Back half and terminal block of a 230 V, 80 A rail-mounted meter. Datum: x from the centreline, y from the rail's centre, z from the back, in mm.

- Rail: 35 wide, lips 1 thick, fronts at z 5. Hook the upper lip; the meter tilts on, 2.5 clear of a plate.
- Latch for the lower lip: body 9 wide, flanges 15 wide at z 2.8 to 4.8, head 18 wide at y -15.4 to -21, travel 2.5; its barbs stop on the guides' lower ends at y -41.4. Spring 3.2 across, centred at z 3.3, y -20.5 to -32.5.
- Four clamps at (±9, ±34.5): 12 wide, 10 long, resting at z 11.7, rising 7.2, turned with 2.5 N·m; a flap on each, 6.4 wide, reaches y ±42.2 and down to z 6.8.
- Bars 8 wide, 84.5 long, backs at z 21.
- 25 mm² wires enter at y ±50, z 17.25; fingers must not reach metal.
- Circuit board 30.4 x 55, back at z 31.4; notches 6.8 wide at x 0 run in from both ends to y ±23.1, round the screw posts; plug by its -x edge at y -6.6.
- Front case: 35.6 x 100, seam z 24; snap windows at y ±17, z 26; two 2.9 tapping screws at y ±26.5, entering at z 38.7.
- Bears 135 °C; 200,000 a year.

The base holds live metal at 135 °C and takes the clamps' torque, so it is glass-filled, flame-retardant PA6, injection moulded with 2.3 mm outer walls.

Two hooks 10 mm wide reach about 2 mm behind the rail's upper lip. The back is bevelled from y 24 upward, which lets the meter tilt about 10° over the plate.

Each clamp stands on a rib, with a guide beside the middle of its flank to place it sideways. The cross wall and two short ribs, 0.2 to 0.4 mm from its ends, stop it turning. A wall parts live from neutral.

Wire entries are 7.5 mm square behind a funnel of 8.8 mm. Tunnels carry them out to y ±50, so the bars end 7.75 mm inside.

A lip about 1 mm thick rises 10.5 mm above the seam and carries four barbs for the front case. The screw posts are cored from behind to keep their walls even. Entries, hooks, guides and barbs need slides; the rest draws straight.

CAD program (CadQuery, mm):

```python
"""Base."""

from math import radians, tan
import cadquery as cq

WIDTH = 35.6
HEIGHT = 100
WALL, SKIN, RIB, WEB = 2.3, 1.6, 1.2, 1.5
CORNER, EDGE, ROOT, DRAFT, PLAY = 1.2, 0.7, 0.5, 0.5, 0.2
BODY = 90
SEAM = 24
LIP = 1.1
LAP = 10.5
LEAD_IN = 0.3
SNAP_Y, SNAP_Z, SNAP_L, SNAP_H, SNAP_BARB = 17, 26, 5, 2.2, 0.7
CASE_SCREW = (2.9, 9.5)
POST_Y = 26.5
POST_Z = 38.7
POST_D = 6.6
POST_CORE = 3.8
BAY = 30.6  # between the cheeks, at the seam
ROOM_W, ROOM_L, RIM = WIDTH - 2 * WALL, BODY - 2 * WALL, SEAM + LAP
RAIL, RAIL_Z, RAIL_SLOT, HOOK, HOOK_W, HOOK_LEAD = 35.3, 5, 1.2, 2, 10, 1.2
HEEL_Y, HEEL_Z = 24, 3.5  # the bevelled back lets the meter tilt 10 degrees over the mounting plate
LATCH_W = 9
LATCH_SPLIT = 2.8
LATCH_TRAVEL = 2.5
CATCH_W = 18
CATCH_Y = -15.4
CATCH_L = 5.6
FLANGE_W = 15
RUNNER_W = 4.8
GUIDE_END = -41.4
SPRING_D = 3.2
SPRING_L = 12
SPRING_Y = -20.5
SPRING_Z = 3.3
FLOOR = RAIL_Z + SKIN
POLE_X = 9
TERMINAL_Y = 34.5
ENTRY = 7.5
TUNNEL_W, MOUTH, FUNNEL_L, FUNNEL_ANGLE = 10.6, 8.8, 2, 25
BAR_W = 8
PEG_H = 1
CAGE_W = 8.4
CAGE_L = 10
CAGE_T = 1.8
APRON_H = 6.7
CAGE_Z = FLOOR + PLAY + APRON_H - CAGE_T
BAR_Z = CAGE_Z + CAGE_T + ENTRY
ENTRY_Z = BAR_Z - ENTRY / 2
CROSS_Y = TERMINAL_Y - CAGE_L / 2 - PLAY - WEB / 2
BOARD_W = 30.4
MAIN_L = 55
MAIN_Z = 31.4
LEDGE_Y = 24
LEDGE_W = 2.6
PLUG_Y = -6.6


def lean(height):
    """How much narrower the draft makes a block over this height."""
    return 2 * abs(height) * tan(radians(DRAFT))


def mirrored(x, y):
    """A place and its mirror images in both centre lines."""
    return sorted({(a * x, b * y) for a in (1, -1) for b in (1, -1)})


def rectangle(w, l, r=0):
    outline = cq.Sketch().rect(w, l)
    return outline.vertices().fillet(r) if r else outline


def prism(outline, z0, z1, places, draft):
    """The outline at each place, from z0 to z1, narrowing toward z1."""
    solid = cq.Workplane("XY").placeSketch(outline).extrude(abs(z1 - z0), taper=draft)
    if z1 < z0:
        solid = solid.rotate((0, 0, 0), (1, 0, 0), 180)
    shape = solid.val()
    return (
        cq.Workplane("XY", origin=(0, 0, z0))
        .pushPoints(places)
        .eachpoint(lambda loc: shape.moved(loc), True)
    )


def block(w, l, z0, z1, places=((0, 0),), r=0, draft=DRAFT):
    return prism(rectangle(w, l, r), z0, z1, places, draft)


def post(d, z0, z1, places=((0, 0),), draft=DRAFT):
    return prism(cq.Sketch().circle(d / 2), z0, z1, places, draft)


def profile(plane, points, width, offset=0):
    """A polygon, extruded evenly to both sides of its plane."""
    return cq.Workplane(plane).workplane(offset=offset - width / 2).polyline(points).close().extrude(width)


def side_core(w, h, mouth, way, depth, r=0, draft=DRAFT):
    """A level opening, w x h at its mouth, that narrows along its way."""
    plane = cq.Plane(origin=mouth, xDir=(0, 0, 1), normal=way)
    return cq.Workplane(plane).placeSketch(rectangle(h, w, r)).extrude(depth, taper=draft)


def pilot_holes(size, z, way, places):
    """The holes for thread-forming screws of this size, from the level z up (1) or down (-1)."""
    d, length = size
    return post(round(0.82 * d, 1), z, z + way * length, places, draft=0)


def end_recesses(z):
    """Sets both end walls back between the cheeks, from the level z to the seam."""
    return block(BAY + lean(z - SEAM), HEIGHT - BODY + lean(z - SEAM), z, SEAM, mirrored(0, HEIGHT / 2))


def base_room():
    return block(ROOM_W, ROOM_L, SEAM, FLOOR, r=EDGE).faces("<Z").edges().fillet(ROOT)


hook_y, slot_z = RAIL / 2 - HOOK, RAIL_Z - RAIL_SLOT
guide_y = CATCH_Y - CATCH_L - LATCH_TRAVEL
groove, reach = RAIL_Z - LATCH_SPLIT + PLAY, BODY / 2 + guide_y
lip_x, posts = ROOM_W / 2 + LIP, mirrored(0, POST_Y)
front_y, wall_y = TERMINAL_Y + CAGE_L / 2 + PLAY, (ROOM_L + LIP) / 2
tunnel_l, entry_l = (HEIGHT - BODY) / 2 + LIP, (HEIGHT - ROOM_L) / 2 + PLAY

base = block(WIDTH, HEIGHT, SEAM, 0, r=CORNER).cut(end_recesses(0))

# Lip and barbs for the upper case
base = (
    base.union(block(ROOM_W + 2 * LIP, ROOM_L + 2 * LIP, SEAM, RIM, r=CORNER))
    .faces(">Z").edges().chamfer(LEAD_IN)
    .cut(block(ROOM_W + lean(LAP), ROOM_L + lean(LAP), RIM, SEAM, r=EDGE + lean(LAP) / 2))
    .cut(base_room())
)
for side, y in mirrored(1, SNAP_Y):
    root, tip = side * (lip_x - PLAY / 2), side * (lip_x + SNAP_BARB)
    barb = [(root, SNAP_Z), (tip, SNAP_Z), (tip, SNAP_Z + 0.5), (root, SNAP_Z + SNAP_H)]
    base = base.union(profile("XZ", barb, SNAP_L, offset=y))

# Cored and bevelled back, and the rail recess with its two fixed hooks
base = (
    base.cut(profile("YZ", [(HEEL_Y, 0), (HEIGHT / 2, 0), (HEIGHT / 2, HEEL_Z)], WIDTH))
    .cut(block(BAY, (ROOM_L - RAIL) / 2 - WEB, 0, RAIL_Z, mirrored(0, (ROOM_L + RAIL) / 4 + WEB / 2), r=EDGE))
    .cut(profile("YZ", [(-RAIL / 2 - 0.1, 0), (hook_y + 0.1, 0), (hook_y, slot_z - 0.5), (hook_y + HOOK_LEAD, slot_z),
                        (RAIL / 2, slot_z), (RAIL / 2, RAIL_Z), (-RAIL / 2, RAIL_Z)], WIDTH))
    .cut(block(WIDTH - 2 * HOOK_W, RAIL, 0, RAIL_Z))
)
for x in (WIDTH / 2, -WIDTH / 2):
    base = base.cut(
        side_core(2 * HOOK + PLAY, RAIL_SLOT + PLAY, (x, hook_y, RAIL_Z - RAIL_SLOT / 2), (-x, 0, 0), HOOK_W)
    )

# Channel, guides and spring post for the latch
base = (
    base.cut(block(CATCH_W + 4 * PLAY, HEIGHT / 2, 0, RAIL_Z, [(0, -HEIGHT / 4)]))
    .union(block(RUNNER_W, guide_y - GUIDE_END, RAIL_Z, 0,
                 [(side * ((LATCH_W + RUNNER_W) / 2 + PLAY), (guide_y + GUIDE_END) / 2) for side in (1, -1)]))
    .cut(side_core(FLANGE_W + 2 * PLAY + lean(reach), groove + lean(reach),
                   (0, -BODY / 2, RAIL_Z - groove / 2), (0, 1, 0), reach))
    .union(block(SPRING_D - 2 * PLAY, WALL, FLOOR, SPRING_Z - SPRING_D / 2 + PLAY,
                 [(0, SPRING_Y - SPRING_L - WALL / 2)]))
)

# Terminal pockets: cross walls, guides and a seat for each cage, and flared notches for the bars
base = (
    base.union(block(ROOM_W + LIP, WEB, FLOOR, RIM, mirrored(0, CROSS_Y)))
    .union(block(2 * (POLE_X - CAGE_T - PLAY) - CAGE_W, WEB, FLOOR, RIM, mirrored(0, TERMINAL_Y)))
)
for side in (1, -1):
    guides = mirrored(POLE_X + side * (ENTRY / 2 + PLAY + WEB / 2), (wall_y + front_y) / 2)
    base = base.union(block(WEB, wall_y - front_y, FLOOR, RIM, guides))
base = (
    base.union(block(WEB, CAGE_L, FLOOR, CAGE_Z, mirrored(POLE_X, TERMINAL_Y - ROOT)))
    .cut(block(CAGE_W + 2 * CAGE_T + RIB, CAGE_L + SKIN, RIM, RIM - FUNNEL_L, mirrored(POLE_X, TERMINAL_Y), draft=15))
    .cut(block(BAR_W + 2 * PLAY + lean(RIM - BAR_Z), 2 * WEB, RIM, BAR_Z, mirrored(POLE_X, CROSS_Y)))
    .cut(block(BAR_W + FUNNEL_L, 3 * WEB, RIM, RIM - FUNNEL_L, mirrored(POLE_X, CROSS_Y), draft=FUNNEL_ANGLE))
)

# Wire tunnels, longer than a finger reaches into them
base = base.union(
    block(TUNNEL_W, tunnel_l, SEAM, ENTRY_Z - TUNNEL_W / 2, mirrored(POLE_X, (HEIGHT - tunnel_l) / 2), r=ROOT)
)
for x, y in mirrored(POLE_X, HEIGHT / 2):
    base = (
        base.cut(side_core(ENTRY + lean(entry_l), ENTRY + lean(entry_l), (x, y, ENTRY_Z), (0, -y, 0), entry_l, r=CORNER))
        .cut(side_core(MOUTH, MOUTH, (x, y, ENTRY_Z), (0, -y, 0), FUNNEL_L, r=SKIN, draft=FUNNEL_ANGLE))
    )

# Wall between live and neutral, higher at the terminals, and ledges for the main board, one under its plug
base = (
    base.union(block(WEB, ROOM_L + LIP, FLOOR, RIM))
    .cut(block(2 * WEB, MAIN_L, RIM, SEAM + PEG_H))
    .union(block(LEDGE_W, WEB, FLOOR, MAIN_Z, [*mirrored(BOARD_W / 2, LEDGE_Y), (-BOARD_W / 2, PLUG_Y)]))
)

# Posts for the case screws, cored from the back
base = (
    base.union(post(POST_D, FLOOR, POST_Z, posts))
    .cut(pilot_holes(CASE_SCREW, POST_Z, -1, posts))
    .cut(post(POST_CORE, RAIL_Z, POST_Z - CASE_SCREW[1] - SKIN, posts))
)

result = base
```
